A split cover rides on the sliding sleeve of a water cannon's nozzle and keeps sun, spray and knocks off the sleeve and its drive; this is the right half, 800 a year. Measured from the jet axis, and along it from the tilt axis, the 80 mm sleeve has a flat 39 mm to the right with M5 threads at 202.5 and 270.5 and a grease nipple at 246.5, and a valve underneath at 206 that drops grease; the drive is 42 mm wide, centred 97 mm up, from 142 to 227, with its rod leaving rearward 61 mm up to a fixed 28 mm wide lug at 111 and a 10 mm conduit entering 112 mm up. It travels 25 mm past a fixed 82 mm flange, may reach 50 mm below the axis, and receives two 3.9 mm tapping screws from the left half at 118 and 242, 95 and 108 mm up, where that half's bosses reach across to 20 mm right of the axis.

Sun and knocks point to ASA, and the curved skin with bosses on its inside suits injection moulding. The wall is 2.5 mm, with 2 degrees of draft.

The lower part is a half barrel of 93 mm, 88 inside. A lip at its rear end narrows it to 85 mm, so it slides past the 82 mm flange with 1.5 mm to spare. The mouth widens to 98 mm, still within the room below. A hump 74 mm wide rises to 131 mm over the drive. At the rear, a window 56 mm wide over both halves clears the lug and rod, and a notch above it passes the conduit.

Two bosses stand on the sleeve's flat and carry the cover. Their M5 heads sink into 13.5 mm wells in a raised strip, and a 16 mm hole in the same strip reaches the nipple. Half of a 14 mm drip hole lies under the valve.

Two bosses in the hump have pilot holes tapering from 3.2 to 2.9 mm for the tapping screws. The outside also has a recess of 57 x 41 mm, 0.5 mm deep.

The part in CadQuery (millimetres):

```python
"""Shroud right."""

from math import hypot, radians, tan
import cadquery as cq

CH = 0.5  # lead-ins and broken edges
SHUT_OFF = 4  # the lean of faces on which the halves of a die or mould shut, and of the edges that they follow
SHUT_SLOPE = tan(radians(SHUT_OFF))
CLEAR = {3: 3.4, 4: 4.5, 5: 5.5, 6: 6.6, 8: 9}
SLEEVE_D = 80
SLEEVE_VENT_Y = 206
SIDE_FLAT = 39
WALL, DRAFT = 2.5, 2
SHROUD_D, SHROUD_Y0, SHROUD_Y1, MOUTH_D, MOUTH_Y0, MOUTH_Y1 = 93, 131, 295, 98, 268, 278
HUMP_W, HUMP_Z, HUMP_FRONT, HUMP_R, HUMP_EDGE_R, CREASE_R = 74, 94, 262, 17, 5, 4
HUMP_REAR = [(SHROUD_Y0, 24, 25), (100, 84, 20), (100, 98, 20), (125, 150)]  # y, z and the corner's radius
WINDOW_W, WINDOW_Z, CONDUIT_Z, CONDUIT_D = 56, 73, 112, 10
SIDE_SCREWS, SIDE_NIPPLE, SIDE_X, SIDE_W, SIDE_BULGE_D = (202.5, 270.5), 246.5, 51, 22, 28
SIDE_WELL_D, SIDE_SEAT_X, SIDE_HOLE_D = 13.5, 47, 16
PANEL_Y, PANEL_Z, PANEL_L, PANEL_H, PANEL_DEPTH = 187.5, 68, 57, 41, 0.5
DRIP_D = 14  # under the sleeve's relief valve: spent grease drops out here
HUMP_SCREWS, HUMP_BOSS_D, HUMP_MEET_X = ((118, 95), (242, 108)), 8, 20


def blended(points):
    """Corners (a, b) or (a, b, radius) as a path of (a, b, radius of the arc that ends there: + anticlockwise, 0 straight)."""
    path = []
    for before, corner, after in zip([points[-1], *points], points, [*points[1:], points[0]]):
        here = cq.Vector(*corner[:2])
        if len(corner) == 2:
            path.append((*corner, 0))
            continue
        come = (here - cq.Vector(*before[:2])).normalized()
        go = (cq.Vector(*after[:2]) - here).normalized()
        reach = corner[2] * tan(come.getAngle(go) / 2)
        start, end = here - come * reach, here + go * reach
        path += [(start.x, start.y, 0), (end.x, end.y, corner[2] if come.cross(go).z > 0 else -corner[2])]
    return path


def outline(points, workplane):
    """A closed wire through corners, on a workplane."""
    path = blended(points)
    sketch = workplane.moveTo(*path[0][:2])
    for a, b, radius in path[1:]:
        sketch = sketch.radiusArc((a, b), -radius) if radius else sketch.lineTo(a, b)
    return sketch.close()


def drafted(rim, x0, x1, draft):
    """A solid along x, from an outline in y and z at x0, that narrows by the draft towards x1."""
    far = rim.offset2D(-abs(x1 - x0) * tan(radians(draft)), "intersection")[0]
    solid = cq.Solid.makeLoft([rim.moved(cq.Location((0, 0, x0))), far.moved(cq.Location((0, 0, x1)))])
    return solid.moved(cq.Location(cq.Plane.named("YZ")))


def runs_along(edge, test):
    """Whether test(point) holds throughout an edge."""
    return all(test(edge.positionAt(t)) for t in (0, 0.3, 0.5, 0.7, 1))


def shroud_form(inset):
    """Half of the shroud as a solid, its skin moved in by inset."""
    half, slope = HUMP_W / 2 - inset, tan(radians(DRAFT))
    barrel, mouth, end = SHROUD_D / 2 - inset, MOUTH_D / 2 - inset, SHROUD_Y1 + 2 * inset
    start = HUMP_REAR[1][0] - 20

    side = outline(
        [(SHROUD_Y0, -MOUTH_D), *HUMP_REAR, (2 * SHROUD_Y1, HUMP_REAR[3][1]), (2 * SHROUD_Y1, -MOUTH_D)],
        cq.Workplane("XY"),
    ).val()
    if inset:
        side = side.offset2D(-inset, "intersection")[0]

    plan = [(0, start), (half, start), (half, HUMP_FRONT - inset - slope * half, HUMP_R - inset), (0, HUMP_FRONT - inset)]
    hump = outline(plan, cq.Workplane("XY", origin=(0, 0, HUMP_Z))).extrude(-HUMP_Z)
    dome = outline(plan, cq.Workplane("XY", origin=(0, 0, HUMP_Z))).revolve(90, (0, 0, 0), (0, -1, 0))
    tube = outline(
        [(0, start), (barrel, start), (barrel, MOUTH_Y0, 8), (mouth, MOUTH_Y1, 8), (mouth, end), (0, end)],
        cq.Workplane(cq.Plane((0, 0, 0), (0, 0, -1), (1, 0, 0))),
    ).revolve(180, (0, 0, 0), (0, -1, 0))
    form = hump.union(dome).union(tube)

    def in_crease(p):
        return abs(hypot(p.x, p.z) - barrel) < 0.01 and 20 < p.z and p.y < HUMP_FRONT + 0.1

    form = (
        form.edges()
        .filter(lambda e: runs_along(e, in_crease) and e.positionAt(0.5).x > 1 and e.positionAt(0.5).y > start + 1)
        .fillet(CREASE_R + inset)
        .intersect(drafted(side, 0, MOUTH_D / 2 + 5, DRAFT))
    )

    rear = [f.Edges() for f in form.faces().vals() if f.normalAt().y < -0.7]

    def around_rear(e):
        return e.positionAt(0.5).x > 0.1 and sum(any(e.isSame(other) for other in edges) for edges in rear) == 1

    return form.edges().filter(around_rear).fillet(HUMP_EDGE_R - inset)


def side_pad(inset):
    """The outline of the raised strip on the shroud's side, at its top."""
    r, bulge_r = SIDE_W / 2 - inset, SIDE_BULGE_D / 2 - inset
    blend = 0 if inset else 5
    # where the blends between strip and bulge leave the strip (reach) and meet the bulge (a, b)
    reach = ((bulge_r + blend) ** 2 - (r + blend) ** 2) ** 0.5
    a, b = (d * bulge_r / (bulge_r + blend) for d in (reach, r + blend))

    pad = cq.Workplane("XY").moveTo(SIDE_SCREWS[0], -r)
    for way, end in ((1, SIDE_SCREWS[1]), (-1, SIDE_SCREWS[0])):
        pad = pad.lineTo(SIDE_NIPPLE - way * reach, -way * r)
        if blend:
            pad = pad.radiusArc((SIDE_NIPPLE - way * a, -way * b), blend)
        pad = pad.threePointArc((SIDE_NIPPLE, -way * bulge_r), (SIDE_NIPPLE + way * a, -way * b))
        if blend:
            pad = pad.radiusArc((SIDE_NIPPLE + way * reach, -way * r), blend)
        pad = pad.lineTo(end, -way * r).threePointArc((end + way * r, 0), (end, way * r))
    return pad.close().val()


def pin(at, d0, d1, x0, x1):
    """A round, drafted feature along x, of diameter d0 at x0 and d1 at x1."""
    return cq.Solid.makeCone(d0 / 2, d1 / 2, x1 - x0, cq.Vector(x0, *at), cq.Vector(1, 0, 0))


def shroud_room():
    """What the shroud's half encloses, with its openings."""
    start = HUMP_REAR[1][0] - 10
    depth = SHROUD_Y0 + 10 - start
    window = [(0, 0), (WINDOW_W / 2, 0), (WINDOW_W / 2, WINDOW_Z, 6), (0, WINDOW_Z + WINDOW_W / 2 * SHUT_SLOPE)]
    return (
        shroud_form(WALL)
        .union(outline(window, cq.Workplane("XZ", origin=(0, start, 0))).extrude(-depth))
        .union(cq.Workplane("XZ", origin=(0, start, 0)).circle(SHROUD_D / 2 - WALL - 1.5).extrude(-depth))
        .union(cq.Workplane("XZ", origin=(0, start, CONDUIT_Z)).circle(CONDUIT_D / 2 + CH).extrude(-25))
        .union(cq.Workplane("XY", origin=(0, SLEEVE_VENT_Y, -SLEEVE_D / 2)).circle(DRIP_D / 2).extrude(-4 * WALL))
        .union(drafted(side_pad(WALL), SIDE_X - WALL, SIDE_X - WALL - 10, -3))
    )


pad = cq.Workplane(obj=drafted(side_pad(0), SIDE_X, SIDE_X - 9, -6)).edges(">X").fillet(2)
shroud = shroud_form(0).union(pad).cut(shroud_room())

for y in SIDE_SCREWS:
    shroud = (
        shroud.union(pin((y, 0), 9.5, 10, SIDE_FLAT, SIDE_SEAT_X))
        .union(pin((y, 0), SIDE_W - 3.6, SIDE_W - 3.2, SIDE_SEAT_X - 2, SIDE_X - 1))
        .cut(pin((y, 0), SIDE_WELL_D, SIDE_WELL_D + 0.4, SIDE_SEAT_X, SIDE_X + 1))
        .cut(pin((y, 0), CLEAR[5], CLEAR[5] + 0.3, SIDE_FLAT, SIDE_SEAT_X))
    )

for y, z in HUMP_SCREWS:
    inside = ((HUMP_W / 2 - WALL) ** 2 - (z - HUMP_Z) ** 2) ** 0.5
    skin = cq.Workplane("XZ", origin=(0, y - HUMP_R, HUMP_Z)).circle((HUMP_W - WALL) / 2).extrude(-2 * HUMP_R)
    boss = cq.Workplane(obj=pin((y, z), HUMP_BOSS_D - 0.2, HUMP_BOSS_D + 0.2, HUMP_MEET_X, HUMP_W / 2)).intersect(skin)
    shroud = shroud.union(boss).cut(pin((y, z), 3.2, 2.9, HUMP_MEET_X, inside))

panel = (
    cq.Workplane("YZ", origin=(HUMP_W / 2 - PANEL_DEPTH, PANEL_Y, PANEL_Z))
    .rect(PANEL_L, PANEL_H)
    .extrude(2 * PANEL_DEPTH)
    .edges("|X")
    .fillet(6)
)
shroud = shroud.cut(pin((SIDE_NIPPLE, 0), SIDE_HOLE_D, SIDE_HOLE_D + 0.4, SIDE_X - 5, SIDE_X + 1)).cut(panel)

result = shroud
```
